Two actuator shafts, 2 mm thick, swing through 21° in 2.5 mm holes of a spectrophotometer's shutter board, and their ends stand 0.6 mm proud of the face toward the open sample bay. This part covers one shaft end and its hole against fingers and splashes, without touching the shaft. It is fixed to the flat board round the hole, where the nearest soldered pins, 0.8 mm thick, stand 6.4 mm from the shaft's axis; it bears no load but a chance touch, at 0 to 50 °C, and 2,000 a year are needed.

The cap has to seal round a moving shaft end and stay clear of both the shaft and the solder. It is a small dome moulded in clear polycarbonate, gated at its rim, with sides that taper so that it leaves the mould straight. At 9.5 mm across it leaves 6.36 - 0.4 - 4.75 = 1.2 mm to the nearest pins, for their solder. The hollow is 1 mm deep, which gives the shaft's end 0.4 mm of air. Its mouth is 5.5 mm wide, so a flat ring 2 mm wide remains for the adhesive, and any that squeezes inward has 1.5 mm to go before it reaches the hole. The roof is 1.4 mm thick, and its edge is rounded.

The part in OpenSCAD (millimetres):

```openscad
// Shaft cap.

$fn = 96;

dome_d = 9.5;
dome_h = 2.4;
edge_r = 2;     // rounding of the dome's rim

r = dome_d / 2;
lean = atan(0.2 / dome_h);     // the side leans in towards the top

// centre of the rounding, tangent to the side and the top
edge_z = dome_h - edge_r;
edge_x = r - (edge_r + edge_z * sin(lean)) / cos(lean);

steps = 24;

rotate_extrude()
    polygon(concat(
        [[r - 2, 0], [r, 0]],
        [for (i = [0 : steps])
            let (a = lean + (90 - lean) * i / steps)
            [edge_x + edge_r * cos(a), edge_z + edge_r * sin(a)]],
        [[0, dome_h], [0, 1], [r - 2.2, 1]]
    ));
```
